A toy dart gun on a model buggy is loaded from the front, and its spring pushes back against the closed rear of the barrel. This is the closure; the buggy has two barrels.

- Barrel: nylon, 9 mm bore, 12 mm outside diameter at the rear end.
- Spring: 8 mm outside, 0.7 mm wire. Its rear end lies 2 mm inside the barrel's end and must stay central.
- Force: 10 N with the gun cocked, for hours at a time.
- The turret swings past a circuit board, which leaves 3.5 mm behind the barrel's end.
- It is fitted once and need not come off.

Since it never has to come off, I glue it; a thread or screws would need more wall than the 1.5 mm that the barrel has. A spigot, 8.7 mm in diameter and 2 mm long, enters the 9 mm bore and leaves a 0.15 mm film of glue all round. The cocked spring loads that film with 10 / (π x 8.7 x 2) = 0.18 MPa, and the glue under the flange adds to its hold.

The spigot's inner face is the spring's seat. From it a nose, 6 mm in diameter and 2 mm long, reaches into the spring's 6.6 mm inside and keeps it central.

Outside, a flange matches the barrel's 12 mm and is only 1.2 mm thick, which leaves 2.3 mm to the circuit board. Its edge is bevelled. PA12 powder printing suits two small round pieces, and glue bonds them to a barrel of the same material.

CAD program (OpenSCAD, mm):

```openscad
// Breech cap.

$fn = 96;

GLUE_GAP = 0.3;  // on the diameter of a printed peg, half of it on each side
BREECH_D = 12;
PLUNGER_BORE = 9;

// A polygon of (radius, z), revolved about z.
module turned(profile) {
    rotate_extrude()
        polygon(profile);
}

r = (PLUNGER_BORE - GLUE_GAP) / 2;

turned([
    [0, -4],
    [2.8, -4],
    [3, -2],
    [r - 0.2, -2],
    [r, -1.8],
    [r, 0],
    [BREECH_D / 2, 0],
    [BREECH_D / 2, 0.4],
    [BREECH_D / 2 - 1.5, 1.2],
    [0, 1.2]
]);
```
